A tractor's hood swings up 35 degrees about two pivots at its tail. Each pivot needs a fixed ear on the body frame. Heights are from the ground, lengths rearward from the front axle.

- Frame: a 30 mm square steel cross tube, its rear face at 2,615 mm, from 1,420 to 1,450 mm high.
- Pivot: at 2,660 mm, 1,432 mm high. A shoulder screw with a 10 mm shoulder and M8 thread comes in from outside; a nut behind locks it.
- The hood's 5 mm rib has its inner face 300 mm from the tractor's middle and needs 0.5 mm of play.
- A panel below ends at 1,400 mm.
- Load: 1 kN up or down at the pivot, when someone leans on the open hood.
- Two for each tractor, 300 a year.

I make it a flat ear of 6 mm S355, laser-cut and welded edge-on to the rear of the cross tube. It stands from 293.5 to 299.5 mm out, which leaves the rib its half millimetre.

The root is 26 mm high, from 1,422 to 1,448 mm, so it stays 2 mm inside the tube's height at top and bottom. Toward the pivot it grows to 35 mm, with 15 mm corners round the screw. The lowest point is at 1,414.6 mm, clear of the panel.

The 1 kN acts 45 mm behind the weld: 45 N m on 6 × 26²/6 = 676 mm³ is 67 MPa. The hole is tapped M8, so the screw's shoulder seats on the plate and the rib turns freely. Nearly five threads hold it, and the nut stops it working loose.

The model, in build123d:

```python
"""Hinge lug, drawn flat: x runs rearward from the front axle, y up from the ground, z through the plate."""

import math
from build123d import *

TUBE = 30
HOOP_Y = (520, 1180, 2060, 2600)
TAIL_HOOP_TOP = 1450
HOOD_PIVOT = (2660, 1432)


def sin(degrees):
    return math.sin(math.radians(degrees))


def tan(degrees):
    return math.tan(math.radians(degrees))


def corner_edges(corners, radii, closed):
    """Straight legs between corners, joined by arcs of the given radii."""
    arcs = []
    for k, (b, r) in enumerate(zip(corners, radii)):
        back, on = (corners[k - 1] - b).normalized(), (corners[(k + 1) % len(corners)] - b).normalized()
        half = back.get_angle(on) / 2 if r and (closed or 0 < k < len(corners) - 1) else 90
        arcs.append((b + back * (r / tan(half)), b + (back + on).normalized() * (r / sin(half) - r), b + on * (r / tan(half))) if half < 89.99 else (b, None, b))
    edges = []
    for this, after in zip(arcs, arcs[1:] + arcs[:1] * closed):
        edges += [Edge.make_three_point_arc(*this)] if this[1] is not None else []
        edges += [Edge.make_line(this[2], after[0])] if (this[2] - after[0]).length > 1e-6 else []
    return edges


def outline(points, radius=0, plane=Plane.XY):
    """A polygon on a plane; radius rounds its corners, all alike or each by its own."""
    corners = [Vector(p) for p in points]
    face = Face(Wire(corner_edges(corners, radius if isinstance(radius, list) else [radius] * len(corners), True)))
    return Sketch([plane * (face if face.normal_at().Z > 0 else -face)])


CUT = Mode.SUBTRACT


def rods(d, z0, z1, spots=((0, 0),), place=Location()):
    """Cylinders along Z from z0 to z1: bosses to add, or holes to take away."""
    return [Solid.make_cylinder(d / 2, abs(z1 - z0), Plane(place * Pos(x, y, min(z0, z1)))) for x, y in spots]


TAIL_Y_AT = HOOP_Y[3] + TUBE / 2
HINGE_T = 6

y, z = HOOD_PIVOT
with BuildPart() as lug:
    extrude(outline([(TAIL_Y_AT, TAIL_HOOP_TOP - 28), (y + 18, z - 20), (y + 18, z + 18), (TAIL_Y_AT, TAIL_HOOP_TOP - 2)], [0, 15, 15, 0]), HINGE_T)
    add(rods(8, 0, HINGE_T, [HOOD_PIVOT]), mode=CUT)

result = lug.part
```
